This shaft takes the drive from a gear inside a pool cleaner to the toothed ring in its right wheel. Distances run outward from the cleaner's middle.

- Drive gear: a hexagonal socket, 9 mm across flats, from 43.1 mm, then a round seat of 12.15 mm from 51 to 56 mm. A 3.5 x 13 thread-forming screw enters from inboard through the gear's 2.5 mm web.
- Two plain bearings of 12.2 mm bore: one at 56.2 to 72.2 mm, one at 91.2 to 107.2 mm. They bear at 65.2 and 100.2 mm.
- The shaft must not slip inward through the outer bearing.
- Wheel ring: 126 internal teeth of 20 degrees, module 1.25, shifted outward by 0.4 modules and with their tips on a 155.4 mm circle, from 124 mm outward, its axis 72.5 mm from the shaft's.
- The wheel's web begins at 133.5 mm.
- Torque: 0.4 N m with the turbine stalled, all on this wheel.
- Runs at about 160 rpm in chlorinated water with sand. 20,000 a year.

The ring and the 72.5 mm offset call for 10 teeth. At 0.4 N m they carry 64 N tangentially, 68 N in all, and they overhang the outer bearing by 27.8 mm. That bends the 12 mm shaft with 1.9 N m, about 11 MPa with its core hole. PBT-GF30 takes this easily and is stiff enough, so shaft and pinion can be one moulding.

The mould parts along the axis, which leaves the journals straight, without draft. A slide from the wheel end forms the teeth and a core hole, 4.4 mm widening to 5.5 mm, so that the bar isn't solid. About 2 mm of wall remains under the teeth. A second slide forms the 3 mm pilot for the screw.

The hexagon starts at 8.9 mm, with 0.1 mm of play in its socket, and the screw draws its end against the gear's web. A 15.5 mm collar sits 0.4 mm outside the outer bearing and stops the shaft from moving inward.

The model, in build123d:

```python
"""Right drive shaft. z is the distance from the cleaner's middle."""

import math
from build123d import *

WALL = 2.5
DRAFT, LEAST_DRAFT = 0.6, 0.52
TRAVEL_M = 1.25
PINION_TEETH = 10
PINION_SHIFT = 0.4
DEEP_MESH = 0.35                                    # modules added to the ring's teeth, so that they stay in mesh with every play taken up
BACKLASH = 0.24
GEAR_X = -28
DRIVE_D, HEX_AF, PINION_X = 12, 9, (117, 132.2)
SLEEVE_SEAT = 23
SLEEVE_WEB = 12.6
HARD_PILOT_D, PILOT_END = 3, 72                     # the screw's pilot in the glass-filled shaft, and where it meets the core hole
MESH_X = 128                                        # drafted pinions and rings have their true section here
BUSH_L = 16
BUSH_X = (-91.2, -56.2, 103.6)                      # the first two are the inboard ends of this shaft's bearings, counted negative to the right
COLLAR_D, END_PLAY = 15.5, 0.4                      # a collar outside the bearings; inside, the drive gear


def tan(degrees):
    return math.tan(math.radians(degrees))


def polar(r, degrees, *mark):
    return (r * math.cos(math.radians(degrees)), r * math.sin(math.radians(degrees)), *mark)


def edges_through(points):
    """A closed chain of lines; a point marked "arc" is the middle of an arc between its neighbours."""
    edges, count = [], len(points)
    for k, point in enumerate(points):
        after = points[(k + 1) % count]
        if len(point) == 2:
            edges.append(Edge.make_line(point, after) if len(after) == 2 else Edge.make_three_point_arc(point, after[:2], points[(k + 2) % count]))
    return edges


def anticlockwise(points):
    return sum(a[0] * b[1] - a[1] * b[0] for a, b in zip(points, points[1:] + points[:1])) > 0


def inset(points, by):
    """The same outline, moved inward."""
    edges, way, moved = edges_through(points), by if anticlockwise(points) else -by, []
    left = lambda edge, at: Vector(0, 0, 1).cross(edge % at)
    for before, edge in zip(edges[-1:] + edges, edges):
        a, b = left(before, 1), left(edge, 0)
        corner = edge @ 0 + (a + b) * way / (1 + a.dot(b))
        moved.append((corner.X, corner.Y))
        if edge.geom_type == GeomType.CIRCLE:
            middle = edge @ 0.5 + left(edge, 0.5) * way
            moved.append((middle.X, middle.Y, "arc"))
    return moved


def sketch(points, plane=Plane.XY, at=0):
    return plane.offset(at) * Face(Wire(edges_through(points)))


def hexagon(across_flats):
    return [polar(across_flats / math.sqrt(3), 60 * k) for k in range(6)]


def tapered(plane, *levels):
    """A ruled solid through (outline, height) levels; a polygon's sides are true planes."""
    if any("arc" in point for point in levels[0][0]):
        return Solid.make_loft([sketch(points, plane, at).outer_wire() for points, at in levels], ruled=True)
    rings = [[plane.from_local_coords((*point, at)) for point in points] for points, at in levels]
    sides = [[a[k - 1], a[k], b[k], b[k - 1]] for a, b in zip(rings, rings[1:]) for k in range(len(a))]
    return Solid(Shell([Face(Wire.make_polygon(corners)) for corners in (rings[0], rings[-1], *sides)]))


def prism(points, start, end, draft=DRAFT, plane=Plane.XY):
    """An extrusion that has its outline at start and leans in toward end by the draft (out, if that is negative)."""
    if not draft:
        return Solid.extrude(sketch(points, plane, start), plane.z_dir * (end - start))
    return tapered(plane, (points, start), (inset(points, abs(end - start) * tan(draft)), end))


def turned(points):
    """A solid of revolution about z, from its (radius, z) outline."""
    return Solid.revolve(sketch(points, Plane.XZ), 360, Axis.Z)


def peg(d, start, end, at=(0, 0), draft=DRAFT, plane=Plane.XY):
    far = d / 2 - abs(end - start) * tan(draft)
    return plane.location * Pos(*at) * turned([(0, start), (d / 2, start), (far, end), (0, end)])


def gear_outline(module, teeth, shift=0, ring=False, gap_first=False, deeper=0, root_r=0):
    """Involute teeth of 20 degrees, one centred on +x. For a ring gear: the outline of its opening."""
    # From 90 teeth the flanks are straight, within about 0.05 of the involute
    pitch, involute = module * teeth / 2, lambda a: math.tan(a) - a
    base = pitch * math.cos(math.radians(20))
    tip, root = pitch + module * (shift + (1.2 if ring else 0.9)), pitch + module * (shift - deeper - (0.9 if ring else 1.2))
    thick = module * (math.pi / 2 + 2 * shift * tan(20)) + (BACKLASH if ring else -BACKLASH) / 2
    half = lambda r: math.degrees(thick / 2 / pitch + involute(math.radians(20)) - involute(math.acos(min(base / r, 1))))
    foot = root + root_r
    flare = lambda r: math.degrees((root_r - math.sqrt((r - root) * (foot + root_r - r))) / r) if r < foot else 0
    low = max(base, foot) if base > root + 0.15 else foot
    rounding = [(root,), (root + root_r / 3, "arc")] if root_r else []
    flank = rounding + [(foot,)] * (low > foot) + [(low,), ((low + tip) / 2, "arc"), (tip,)] if teeth < 90 else [(root,), (tip,)]
    return [polar(r, (k + gap_first / 2) * 360 / teeth + side * (half(r) + flare(r)), *mark) for k in range(teeth) for side in (-1, 1) for r, *mark in flank[::-side]]


def drafted_teeth(outline, root, end, true_at, draft=LEAST_DRAFT):
    """Long teeth, which taper from their root and have the true outline where they mesh."""
    return prism(inset(outline, -abs(true_at - root) * tan(draft)), root, end, draft)


def shaft_pinion():
    """The long teeth at the shaft's outer end."""
    return drafted_teeth(gear_outline(TRAVEL_M, PINION_TEETH, PINION_SHIFT, deeper=DEEP_MESH), *PINION_X, MESH_X)


def collar(bearing_end):
    x = bearing_end + END_PLAY
    return turned([(0, x), (DRIVE_D / 2 + 0.3, x), (COLLAR_D / 2, x + 0.1), (COLLAR_D / 2, x + 1.9), (DRIVE_D / 2 + 0.3, x + 2), (0, x + 2)])


start, shoulder = SLEEVE_WEB + WALL - GEAR_X, SLEEVE_SEAT + 0.3 - GEAR_X
with BuildPart() as shaft:
    add(prism(hexagon(HEX_AF - 0.1), start, shoulder, -DRAFT))
    add([peg(DRIVE_D, shoulder, PINION_X[0], draft=0), collar(BUSH_L - BUSH_X[0]), shaft_pinion()])
    add([peg(HARD_PILOT_D, start, PILOT_END, draft=LEAST_DRAFT), peg(4.4, PILOT_END, PINION_X[1], draft=-LEAST_DRAFT)], mode=Mode.SUBTRACT)

result = shaft.part
```
